This part joins an arm carriage's upright plate to two guide blocks and carries the drive motor's mount. Datum: x = 0 at the drive's middle, y = 0 at the plate's face, z = 0 on the block tops.

- Blocks: centred at (±72, 56.3), M4 threads 26 x 26.
- Plate: M5 screws at x = ±77 and ±96, 4 mm dowels at ±86.5, all at z = 6.35.
- Motor mount: 90 wide, 12.7 thick, outer face at y = 76.3, standing on top. M6 from below at x = 0 and ±26, dowels at ±38.
- Belt rollers: 60 diameter, axes at x = ±38, z = 17, to y = 36.3. Their washers and screw heads, 18 across, reach y = 46.1.
- One side also takes a switch (M3 at x = 94, y = 60.3 and 70.3) and a cable strap (M4 at x = 72, y = 48.3 and 64.3), the other an earth screw (M5 at x = -86, y = 22.3).

It carries 160 N of weight; drive thrust peaks at 790 N. Left- and right-hand carriages: 400 a year.

The rollers dip into the height where this plate has to lie, so it becomes a flat bridge round them. From 12.7 mm 6061 plate I mill a notch 142 mm wide and 37.8 deep, which clears the rollers by 3 mm at each side and 1.5 mm behind. A narrower step, 98 mm wide, goes on to y = 47.8 for the screw heads. What remains behind it is a 28.5 mm bar under the motor mount.

Two legs, each 32 mm wide, reach forward to the upright plate. With 80 N each, 39 mm in front of the blocks, they see about 4 MPa. The belt loads them more: at peak thrust it pulls the pulley on the motor mount down, and the rollers on the upright plate up, with about 790 N or more. That is 395 N a leg, 22 mm from the plate's face, or about 10 MPa, still little for 6061-T6, which yields at about 275. The thickness is there for the M5 threads and dowel holes in their end faces.

Block screws are counterbored 5.7 mm, so their heads lie below the top. Switch, strap and earth holes are repeated on both sides. One part then fits either hand of carriage. Two set-ups on the mill do the work, with the edge holes drilled in a jig, then black anodising.

The part in CadQuery (millimetres):

```python
"""Rear shoe. The upright plate's face lies at y = 9.7 here, so every y is 9.7 more than in the brief."""

import cadquery as cq

BOTH = (-1, 1)
PLATE = 12.7
PITCH = {3: 0.5, 4: 0.7, 5: 0.8, 6: 1, 8: 1.25, 10: 1.5, 12: 1.75}
CLEAR = {3: 3.4, 4: 4.5, 5: 5.5, 6: 6.6, 8: 9, 10: 11, 12: 13.5}
HEAD = {3: 5.5, 4: 7, 5: 8.5, 6: 10, 8: 13, 10: 16, 12: 18}
PRESS = 0.02
RUN = 0.03
DOWEL = 4
DOWEL_L = 16
GUIDE_15_ALONG, GUIDE_15_ACROSS = 26, 26
BLOCK_SINK = 5.7
SHOE_EARTH = (86, 32)
MID_Y = -80
SWITCH_HOLES = (22, 32)
KICK_RAIL_OFF = 146
KICK_REACH = 54
KICK_BELT_Y = 32
REAR_Y = -3
REAR_SHOE_DOWEL = 86.5
KICK_MOUNT_DOWEL = 38
REAR_SHOE_L, REAR_SHOE_BLOCK, REAR_SHOE_SCREWS = 206, 72, (-96, -77, 77, 96)
KICK_FACE_Y = KICK_BELT_Y + KICK_REACH
KICK_MOUNT_BOLT = 26
KICK_SWITCH_X, KICK_SWITCH_Y, TOW_SCREW_Y = 94, 102, (58, 74)


def square(a, b):
    """The corners of a hole pattern, a by b."""
    return [(i * a / 2, k * b / 2) for i in BOTH for k in BOTH]


def block_holes(middles, a=GUIDE_15_ALONG, b=GUIDE_15_ACROSS):
    return [(u + i, v + k) for u, v in middles for i, k in square(a, b)]


def outline(corners, height):
    """A prism; a corner with a third number is rounded to that radius."""
    body = cq.Workplane("XY").polyline([c[:2] for c in corners]).close().extrude(height)
    for x, y, radius in (c for c in corners if len(c) > 2):
        body = body.edges(cq.selectors.NearestToPointSelector((x, y, height / 2))).fillet(radius)
    return body


y0, rail = REAR_Y + PLATE, MID_Y + KICK_RAIL_OFF
half = [(49, 57.5, 4.5), (49, 47.5, 2), (71, 47.5, 4.5), (71, y0), (REAR_SHOE_L / 2, y0, 2), (REAR_SHOE_L / 2, KICK_FACE_Y, 2)]
shoe = outline(half + [(-c[0], *c[1:]) for c in half[::-1]], PLATE)

# Holes from the top
shoe = (
    shoe.copyWorkplane(cq.Workplane("XY", origin=(0, 0, PLATE)))
    .pushPoints(block_holes([(k * REAR_SHOE_BLOCK, rail) for k in BOTH]))
    .cboreHole(CLEAR[4], HEAD[4] + 0.8, BLOCK_SINK)
    .pushPoints([(k * KICK_MOUNT_BOLT, KICK_FACE_Y - PLATE / 2) for k in (-1, 0, 1)])
    .hole(CLEAR[6])
    .pushPoints([(k * SHOE_EARTH[0], SHOE_EARTH[1]) for k in BOTH])
    .hole(5)
    .pushPoints([(k * REAR_SHOE_BLOCK, y) for k in BOTH for y in TOW_SCREW_Y])
    .hole(4)
    .pushPoints([(k * KICK_SWITCH_X, KICK_SWITCH_Y - s) for k in BOTH for s in SWITCH_HOLES])
    .hole(3)
    .pushPoints([(k * KICK_MOUNT_DOWEL, KICK_FACE_Y - PLATE / 2) for k in BOTH])
    .hole(DOWEL - PRESS)
)

# Holes from the front
screws = [(x, 0) for x in REAR_SHOE_SCREWS]
dowels = [(k * REAR_SHOE_DOWEL, 0) for k in BOTH]
shoe = (
    shoe.copyWorkplane(cq.Workplane("XZ", origin=(0, y0, PLATE / 2)))
    # Blind threads, drilled three pitches deeper.
    .pushPoints(screws)
    .hole(5, 14)
    .pushPoints(screws)
    .hole(round(5 - PITCH[5], 1), 14 + 3 * PITCH[5])
    # Blind holes, reamed to slide onto dowels that stand in the next piece.
    .pushPoints(dowels)
    .hole(DOWEL + RUN, DOWEL_L / 2 + 1.5)
    .pushPoints(dowels)
    .hole(DOWEL - 0.2, DOWEL_L / 2 + 2)
)

result = shoe
```
